A drone's arm folds, and in flight a screwed sleeve locks its two halves end to end. This piece ends the outer half. Distances run outward from the joint's face.

- Arm tube: 30 mm outside, 27 mm inside, entering from the outer end.
- Opposite half: a flat face with a 27 mm bore.
- Lock sleeve: a 37.5 mm plain bore over the joint, and a 33.1 mm lip that pulls from 8 mm out. Unlocked, it slides back at least 22 mm.
- Hinge ring: 33 mm bore, from 58 to 80 mm. M4 screws pass vertically at 69 mm.
- Cables run through, and bend over the edge when the arm folds by 120°.
- Load: 98 N of lift, 382 mm out from the face.
- Chemicals, grit and daily locking.
- 3,000 a year.

Everything here is round about one axis, so it is turned from thick 6061-T6 tube. Hard anodising protects the faces that the sleeve rubs on.

A 37.3 mm flange, 8 mm long, gives the lip its shoulder and fits the sleeve's bore with 0.2 mm of play. Behind it the barrel is 32.9 mm, smooth for the sliding lip and 0.1 mm under the hinge ring's bore. It runs to 80 mm, the ring's outer end.

The tube's seat is 30.1 mm, which leaves a film for adhesive. It stops 4 mm from the face, where the bore narrows to 27 mm, flush with the tube, so cables meet no step. The mouth is rounded by 2.5 mm where they bend.

Just behind the flange, lift gives 98 N x 374 mm = 37 N m. Over 1,047 mm³ that is 35 MPa, without help from the tube. A 4.2 mm cross hole takes the screws.

The part in CadQuery (millimetres):

```python
"""Flange ferrule."""

import cadquery as cq

PLAY = 0.1  # on the diameter of bonded, clamped and piloted seats
LEAD = 0.5  # lead-in chamfers
TUBE_D, TUBE_WALL = 30, 1.5
CROSS_HOLE = {3: 3.2, 4: 4.2}  # bolts that locate a tube
RING_BORE, FERRULE_FLOOR, MOUTH_ROUND = 33, 4, 2.5
FERRULE_WAY = TUBE_D - 2 * TUBE_WALL  # flush with the tubes, so that the loom slides
FERRULE_D = RING_BORE - PLAY
OUTER_L, FLANGE_D, FLANGE_L = 80, 37.3, 8  # flange ferrule
RING_L = 22
TONGUE_BOLT = OUTER_L - RING_L / 2
THROUGH = 200


def half_section(points):
    """The outline of a turned shape, as (radius, z)."""
    return cq.Workplane("XZ").polyline(points).close()


def cross_hole(d, at):
    return cq.Workplane("YZ", origin=at).circle(d / 2).extrude(THROUGH / 2, both=True)


TUBE_SEAT = (TUBE_D + PLAY) / 2
FLANGE_OUT = [
    (FLANGE_D / 2 - LEAD, 0),
    (FLANGE_D / 2, LEAD),
    (FLANGE_D / 2, FLANGE_L),
    (FERRULE_D / 2, FLANGE_L),
    (FERRULE_D / 2, OUTER_L - LEAD),
    (FERRULE_D / 2 - LEAD, OUTER_L),
]
FLANGE_IN = [
    (FERRULE_WAY / 2, 0),
    (FERRULE_WAY / 2, FERRULE_FLOOR),
    (TUBE_SEAT, FERRULE_FLOOR),
    (TUBE_SEAT, OUTER_L - LEAD),
    (TUBE_SEAT + LEAD, OUTER_L),
]


def round_mouth(ferrule):
    """The loom bends over this edge when the arm folds."""
    return ferrule.faces("<Z").edges(cq.selectors.RadiusNthSelector(0)).fillet(MOUTH_ROUND)


ferrule = half_section(FLANGE_OUT + FLANGE_IN[::-1]).revolve(360, (0, 0), (0, 1))
ferrule = round_mouth(ferrule)
ferrule = ferrule.cut(cross_hole(CROSS_HOLE[4], (0, 0, TONGUE_BOLT)))

result = ferrule
```
